Operators run a painting robot from this cabinet door, 100 a year. Its opening is 317 mm wide and 975 high, starting 542.5 mm above the floor. From the opening's lower hinge corner, 5 mm hinge pins stand on a line 10.5 mm in and 8 mm behind the face; the only stop is the latch keeper, 96 mm high and centred 604.5 mm up, which reaches 22.5 mm in from the far side and lies 18 mm behind the face, under 3 mm of foam that the shut door presses to 2. The door carries a flush latch (cup 24 × 98 mm, screws 116 apart, spindle 30 above its middle, tongue 44 long), a filter louvre with fan (235 × 131, hole 114, screws on a 105 square), a touch panel (108 × 114, body 84 × 88, screws 102 apart vertically) and a welded-in button tray, 248 × 87 inside. All screws are M4, and paint mist must stay out.

The door is a pan of 1.5 mm DC01, laser-cut and bent. Its flanges keep a tall, much-pierced sheet flat, and their 16 mm depth presses the latch side into the foam. It measures 312 × 970 mm, which leaves 2.5 mm all round. The 5.2 mm pin holes are drilled after bending, so bending errors don't tilt the hinge line.

Heights follow the user. From the door's lower edge, the button tray is centred at 399 mm, about 0.94 m above the floor, and the panel at 650, about 1.2 m. The louvre goes above both, at 880; its filtered air keeps mist out of the gaps.

The latch's middle is at 572 mm, so its spindle meets the keeper at 602. It sits 52 mm from the free edge: the tongue then ends 8 mm short of that edge and laps the keeper by 12.

Body and cup openings are 0.6 mm larger than their units. The tray's opening matches its inside, so its rim can be welded behind the sheet.

The part in CadQuery (millimetres):

```python
"""Control door. The origin is the door's own lower hinge corner, on its face: 2.5 mm in and 2.5 mm up from the opening's corner. x runs to the latch edge, y up and z out of the face."""

import cadquery as cq

CLEAR = {3: 3.4, 4: 4.5, 5: 5.5, 6: 6.6, 8: 9, 10: 11, 12: 13.5}
SHEET = 1.5  # cabinet sheet; every sheet is bent on a radius of its thickness
DOOR_DEEP = 16
PIVOT = 8
PIN_D = 5
LATCH = dict(cup=(24, 98), screws=116, edge=52)
WIDE_LOUVRE = dict(pitch=105, hole=114)
PANEL = dict(body=(84, 88), screws=102)
RECESS = dict(w=248, h=87)
CONTROL_DOOR = dict(w=312, h=970, latch=572, louvre=(156, 880), panel=(151, 650), recess=(156, 399))


def block(x, y, z, bends, radius):
    """A block between two values of x, y and z, its top edges along the bends rounded."""
    return (
        cq.Workplane("XY")
        .box(x[1] - x[0], y[1] - y[0], z[1] - z[0], centered=False)
        .translate((x[0], y[0], z[0]))
        .edges(f"|{bends} and >Z")
        .fillet(radius)
    )


def pan(w, h, deep, t=SHEET):
    """A tray with its face on z = 0 and a flange down each side; the corners are notched for bending."""
    across, along = (2 * t, w - 2 * t), (2 * t, h - 2 * t)
    sides = block((0, w), along, (-deep, 0), "Y", 2 * t).cut(
        block((t, w - t), along, (-deep, -t), "Y", t)
    )
    ends = block(across, (0, h), (-deep, 0), "X", 2 * t).cut(
        block(across, (t, h - t), (-deep, -t), "X", t)
    )
    return sides.union(ends)


def window(w, h, at):
    """A rectangular cutter through the face, centred on a place."""
    return cq.Workplane("XY").center(*at).rect(w, h).extrude(-SHEET)


def drill(d, places):
    """Round cutters through the face."""
    return cq.Workplane("XY").pushPoints(places).circle(d / 2).extrude(-SHEET)


def both(size, middle=0):
    return middle - size / 2, middle + size / 2


w, h = CONTROL_DOOR["w"], CONTROL_DOOR["h"]
lx, ly = w - LATCH["edge"], CONTROL_DOOR["latch"]
vx, vy = CONTROL_DOOR["louvre"]
px, py = CONTROL_DOOR["panel"]

# Both ends of the hinge line
pivots = cq.Workplane("XZ").center(PIVOT, -PIVOT).circle((PIN_D + 0.2) / 2).extrude(-h)

latch_cup = window(LATCH["cup"][0] + 0.6, LATCH["cup"][1] + 0.6, (lx, ly)).edges("|Z").fillet(3)
panel_body = window(PANEL["body"][0] + 0.6, PANEL["body"][1] + 0.6, (px, py)).edges("|Z").fillet(2)

screws = [(lx, y) for y in both(LATCH["screws"], ly)]
screws += [(x, y) for x in both(WIDE_LOUVRE["pitch"], vx) for y in both(WIDE_LOUVRE["pitch"], vy)]
screws += [(px, y) for y in both(PANEL["screws"], py)]

result = (
    pan(w, h, DOOR_DEEP)
    .cut(pivots)
    .cut(latch_cup)
    .cut(drill(WIDE_LOUVRE["hole"], [(vx, vy)]))
    .cut(panel_body)
    .cut(window(RECESS["w"], RECESS["h"], CONTROL_DOOR["recess"]))
    .cut(drill(CLEAR[4], screws))
)
```
